A swinging frame in a hand tool for steel strap needs a pivot. The frame has two ears, 8 and 7 mm thick and 45.5 mm over their outer faces, with 12.7 mm bores in line; between them sits a fixed hub 30 mm long with a 12.8 mm bore, in which the pivot must turn freely through 8 degrees while staying put in the ears. The hub is pulled with up to 9.6 kN, of which the thicker ear takes about 7.1 kN; the tool is oiled now and then and works in dust, and 4,000 pivots are needed a year.

One plain diameter can do both jobs here, because the hub's bore is larger than the ears'. At 12.73 mm the pin is 0.03 mm tight in the ears and 0.07 mm free in the hub, so it needs no head, ring or step. Shear at the thicker ear is 7,100 N over 127 mm², or 56 MPa, so strength is no problem and wear decides the material: 42CrMo4 bar, hardened to 45 HRC and ground centreless, which a plain cylinder allows.

The length of 45.5 mm ends flush with both ears. Chamfers of 1 mm at each end lead the pin into the tight bores. One end has a small centre mark, 2.5 mm across.

CAD program (OpenSCAD, mm):

```openscad
// Support pin.

$fn = 96;

PIVOT_D = 12.7;
PIVOT_TIGHT = 0.03;
CENTRE_D = 2.5;                           // centre mark in the support pin
NEAR_Y = [-19.5, -11.5];
MID_Y = [19, 26];

// A solid of revolution about z from [diameter, z] corners.
module turned(profile) {
    rotate_extrude()
        polygon([for (p = profile) [p[0] / 2, p[1]]]);
}

SUPPORT_L = MID_Y[1] - NEAR_Y[0];

d = PIVOT_D + PIVOT_TIGHT;

turned([
    [0, 0],
    [d - 2, 0],
    [d, 1],
    [d, SUPPORT_L - 1],
    [d - 2, SUPPORT_L],
    [CENTRE_D, SUPPORT_L],
    [0, SUPPORT_L - CENTRE_D / 2],
]);
```
